The last gear in a toy's foot drives the wheel axle through a clutch that must slip at about 60 mN·m, when a child pushes the toy along. It is driven 3:1 by a nylon pinion of 10 teeth, module 0.5, 20 degrees and profile shift +0.4, 10 mm away, which reaches from 0.2 to 4.4 mm above the gearbox's lid, where a larger wheel begins on the same shaft. The gear rides on a nylon sleeve of 4.3 mm and rests, 1.4 mm above the lid, on a disc with six radial ridges, 0.65 mm high with 45-degree flanks, between radii of 3.1 and 5.4 mm, while a spring 6 mm across presses on its other face with about 8 N. The gearbox is greased, and the yearly need is 200,000.

This gear is also half of the clutch, so it has to slide on its sleeve as well as turn. Acetal does both well against the nylon of pinion, sleeve and disc, and moulding forms the clutch face for nothing.

- It has 30 teeth for the 3:1, with a profile shift of −0.4 to suit a strengthened pinion at 10 mm.
- The face is 2.2 mm wide. When the clutch slips, the gear climbs 0.65 mm, and its top then lies at 4.25 mm: still fully on the pinion and just under the larger wheel.
- At slip, 60 mN·m / 7.5 mm = 8 N on the teeth. If one tooth takes it all at its tip, it acts about 1.1 mm above a root 0.74 mm thick: 6 × 8 × 1.1 / (2.2 × 0.74²) = 44 MPa, against a yield of about 65 MPa for acetal.
- Six grooves match the ridges with 0.05 mm of room, so the gear lies flat on the disc, and one flank of each ridge takes the torque.
- The bore is 4.42 mm, for free running.
- The gate sits in a recess 0.5 mm deep that starts at a radius of 3.3 mm, outside the spring's seat. One millimetre of material remains between it and the grooves.

The part in build123d (millimetres):

```python
"""Output gear."""

import math
from build123d import *

MODULE, SHIFT, BACKLASH = 0.5, 0.4, 0.07
OUTPUT = 30
RUNNING = 0.12  # the bore is so much larger than the sleeve
OUTPUT_GATE_RING = (3.3, 5.7)
GATE_SUNK = 0.5
OUTPUT_AT = (1.4, 3.6)
CLUTCH_R, CLUTCH_TEETH, CLUTCH_TOOTH_H, SLEEVE_D = (3.1, 5.4), 6, 0.65, 4.3


def post(at, d, low, high, draft=0.0):
    """A round post or hole along the pull, d across at its lower end."""
    base, change = Plane.XY.offset(low).shift_origin((*at, low)), (high - low) * math.tan(math.radians(draft))
    return Solid.make_cone(d / 2, d / 2 - change, high - low, base) if draft else Solid.make_cylinder(d / 2, high - low, base)


def ring_at(radii, low, high):
    return post((0, 0), 2 * radii[1], low, high) - post((0, 0), 2 * radii[0], low - 1, high + 1)


def teeth(count, shift, tip=None):
    """The outline of an involute gear of 20 degrees, with a tooth on +x."""
    pitch = MODULE * count / 2
    base, root, tip = pitch * math.cos(math.radians(20)), pitch - MODULE * (1.25 - shift), tip or pitch + MODULE * (1 + shift)
    roll = lambda r: math.tan(a := math.acos(base / r)) - a
    half = (MODULE * (math.pi / 2 + 2 * shift * math.tan(math.radians(20))) - BACKLASH / 2) / (2 * pitch) + roll(pitch)
    start, edges = max(base, root), []
    for k in range(count):
        at = lambda r, side, turn=0: Vector(r, 0).rotate(Axis.Z, math.degrees(side * (half - roll(max(r, base)))) + 360 * (k + turn) / count)
        for side in (-1, 1):
            edges.append(Edge.make_three_point_arc(at(start, side), at((start + tip) / 2, side), at(tip, side)))
            if root < base:
                edges.append(Edge.make_line(at(root, side), at(base, side)))
        edges += [Edge.make_line(at(tip, -1), at(tip, 1)), Edge.make_line(at(root, 1), at(root, -1, 1))]
    return Face(Wire(edges))


def wheel_teeth(count):
    """Longer teeth make up for the play by which the shafts part under load."""
    return teeth(count, -SHIFT, MODULE * (count / 2 + 1.1 - SHIFT))


def toothed(outline, low, high):
    return Solid.extrude(Pos(0, 0, low) * outline, (0, 0, high - low))


def clutch_teeth(grow):
    """Ridges with flanks of 45 degrees, which ride over at about 60 mN m."""
    top, low = OUTPUT_AT[0] + CLUTCH_TOOTH_H + grow, OUTPUT_AT[0] - 0.2
    with BuildPart() as ridges:
        with BuildSketch(*(Plane(Rot(0, 0, 360 * k / CLUTCH_TEETH) * Plane.YZ.offset(CLUTCH_R[0] - grow).location) for k in range(CLUTCH_TEETH))):
            Polygon((-0.35, top), (0.35, top), (0.35 + top - low, low), (-0.35 - top + low, low), align=None)
        extrude(amount=CLUTCH_R[1] - CLUTCH_R[0] + 2 * grow)
    return ridges.part


with BuildPart() as gear:
    add(toothed(wheel_teeth(OUTPUT), *OUTPUT_AT))
    add([clutch_teeth(0.05), ring_at(OUTPUT_GATE_RING, OUTPUT_AT[1] - GATE_SUNK, OUTPUT_AT[1] + 1)], mode=Mode.SUBTRACT)
    Cylinder((SLEEVE_D + RUNNING) / 2, 20, mode=Mode.SUBTRACT)

result = gear.part
```
